We need the base plate of a fighting robot's foot, ten a year. Everything else in the foot stands on it.

Datum is a point on the foot's middle line; sizes are sideways, then ahead or behind. The toe cap stands on three pillars at 0 and ±20, 13 ahead. M2 screws rise through them into threads above. The heel mount has M2 threads at ±22, 94 and 110 behind. Side guards have 2.4 mm holes at ±27, 12 and 42 behind, and are screwed on from above; their walls begin 35 mm from the middle. The toe cap's nose ends 66 ahead.

The robot balances on one foot, so it wants ground contact at least 55 mm wide and 165 mm long. A 1 mm rubber layer goes underneath, and nothing may stick out through it. A landing brings 37 N. A lead loops behind the heel to about 135 mm and must be shielded when the robot falls backward. Keep it light.

A flat plate is enough, so I cut it from 2 mm 6061-T6. It is 62 mm wide and runs from 59 mm ahead to 126 mm behind. A tongue, tapering from about 35 to 28 mm wide, goes on to 137 mm and meets the floor before the lead does.

The toe and heel holes are countersunk from below, which keeps the heads out of the rubber. The guard holes are tapped M2.

To save mass, two windows take out about 9 g. Two pockets of 20 × 92 mm, milled 1.2 mm deep into the underside, take another 12 g. They leave full thickness along both edges and in a 4 mm middle rib, 22 mm in all. If 37 N pressed midway between toe and heel fixings, 115 mm apart, the moment would be 1,060 N mm. Close to that point two guard holes leave 18 mm of full thickness, which alone would see about 88 MPa, against a yield of about 276.

CAD program (build123d, mm):

```python
"""Sole."""

import math
from typing import NamedTuple
from build123d import *

SHEET = 2  # the sole's thickness
PLATE = 2.5
M2, M2_CLEAR, M2_SINK = 2, 2.2, 4.6
HORN_HIGH = 5
TAIL_HOLE = 36


class Case(NamedTuple):
    """A servo's catalogue sizes, about its output axis z, with its tail toward -y."""
    head: float  # its two ends, from the axis
    tail: float
    body: float  # half width of the body
    half: float  # half width over the flanges
    face: float  # the mounting faces, from the middle plane
    panel: float  # half width of the raised middle of both faces
    crown: float  # top of that panel, from the middle plane
    row: float  # two rows of M2 holes
    holes: tuple
    tail_row: float  # two more in the tail
    high: float = HORN_HIGH  # the horn's face, from the mounting face

    @property
    def horn(self):
        return self.face + self.high

    @property
    def slot(self):
        return self.panel + 0.5

    @property
    def tail_holes(self):
        return [(-self.tail_row, -TAIL_HOLE), (self.tail_row, -TAIL_HOLE)]

    def rows(self, *along):
        return [(x, -self.holes[k]) for k in along for x in (-self.row, self.row)]


LEG = Case(head=12, tail=39, body=13, half=18, face=18, panel=11, crown=20, row=15, holes=(10, 18, 26, 34), tail_row=8.5)  # 51 x 36 x 36
PIVOT_GAP = 3  # ahead of the ankle; part of the distance to the heel mount
ANKLE_FRONT = 10.5
ANKLE_BACK = 63
FOOT_AHEAD = ANKLE_FRONT + PIVOT_GAP + PLATE
SOLE_HALF = 31
HEEL = 126
TOE = 66
SPUR_HALF, SPUR = 14, 137  # a tongue behind the heel keeps the ankle's lead off the floor in a fall
TOE_SCREWS = [(-20, -13), (0, -13), (20, -13)]
GUARD_SCREWS = [(27, 12), (27, 42)]
HEEL_SERVO = FOOT_AHEAD + ANKLE_BACK + LEG.horn
TOE_WINDOW_Y, TOE_WINDOW, HEEL_WINDOW = -37, (34, 34), (32, 18)
ARCH_POCKETS, ARCH_POCKET, ARCH_DEEP = [(-12, 40), (12, 40)], (20, 92, 7), 1.2  # milled into the underside
HEEL_SCREWS = [(x, y) for x in (-22, 22) for y in (-8, 8)]


def sin(degrees):
    return math.sin(math.radians(degrees))


def wrapped(*circles):
    """The face inside a band laid anticlockwise round circles (x, y, r); r is negative in a hollow, and left out at a sharp corner."""
    circles = [(Vector(c[0], c[1]), c[2] if len(c) > 2 else 0) for c in circles]
    runs = []
    for (a, ra), (b, rb) in zip(circles, circles[1:] + circles[:1]):
        way = (b - a).normalized().rotate(Axis.Z, math.degrees(math.asin((ra - rb) / (b - a).length)))
        out = Vector(way.Y, -way.X)
        runs.append((a + out * ra, b + out * rb, way, rb))
    edges = []
    for (start, end, way, r), following in zip(runs, runs[1:] + runs[:1]):
        if (end - start).length > 1e-6:
            edges.append(Edge.make_line(start, end))
        if r:
            edges.append(Edge.make_tangent_arc(end, way, following[0]))
    return Face(Wire(edges))


def outline(*corners, r=0):
    """The face inside corners (x, y), each rounded by r, or by its own third number."""
    if sum(a[0] * b[1] - a[1] * b[0] for a, b in zip(corners, corners[1:] + corners[:1])) < 0:
        corners = corners[::-1]
    circles = []
    for before, corner, after in zip(corners[-1:] + corners[:-1], corners, corners[1:] + corners[:1]):
        at, radius = Vector(*corner[:2]), corner[2] if len(corner) > 2 else r
        back, on = (Vector(*before[:2]) - at).normalized(), (Vector(*after[:2]) - at).normalized()
        centre = at + (back + on).normalized() * (radius / sin(back.get_angle(on) / 2))
        circles.append((centre.X, centre.Y, math.copysign(radius, on.cross(back).Z)))
    return wrapped(*circles)


def both_sides(*half):
    """Corners on the +x side, followed by their mirror images."""
    return [*half, *((-c[0], *c[1:]) for c in reversed(half) if c[0])]


def sole_outline(play=0):
    return outline(*both_sides((22 + play, 7 - TOE - play, 3), (SOLE_HALF + play, -14, 10), (SOLE_HALF + play, HEEL + play, 3)))


def sole_plate():
    with BuildPart() as sole:
        with BuildSketch():
            add(sole_outline())
            add(outline(*both_sides((SPUR_HALF + 4, HEEL - 1, 0), (SPUR_HALF, SPUR, 3))))
            for y, width, length in [(TOE_WINDOW_Y, *TOE_WINDOW), (HEEL_SERVO, *HEEL_WINDOW)]:
                with Locations((0, y)):
                    RectangleRounded(width, length, 3, mode=Mode.SUBTRACT)
        extrude(amount=SHEET)
        with Locations(Plane(origin=(0, 0, 0), x_dir=(-1, 0, 0), z_dir=(0, 0, -1))):
            with Locations(*TOE_SCREWS, *[(x, HEEL_SERVO + y) for x, y in HEEL_SCREWS]):
                CounterSinkHole(M2_CLEAR / 2, M2_SINK / 2, counter_sink_angle=90)
        with Locations(*both_sides(*GUARD_SCREWS)):
            Hole(M2 / 2)
    return sole.part


with BuildPart() as sole:
    add(sole_plate())
    with BuildSketch():
        with Locations(*ARCH_POCKETS):
            RectangleRounded(*ARCH_POCKET)
    extrude(amount=ARCH_DEEP, mode=Mode.SUBTRACT)

result = sole.part
```
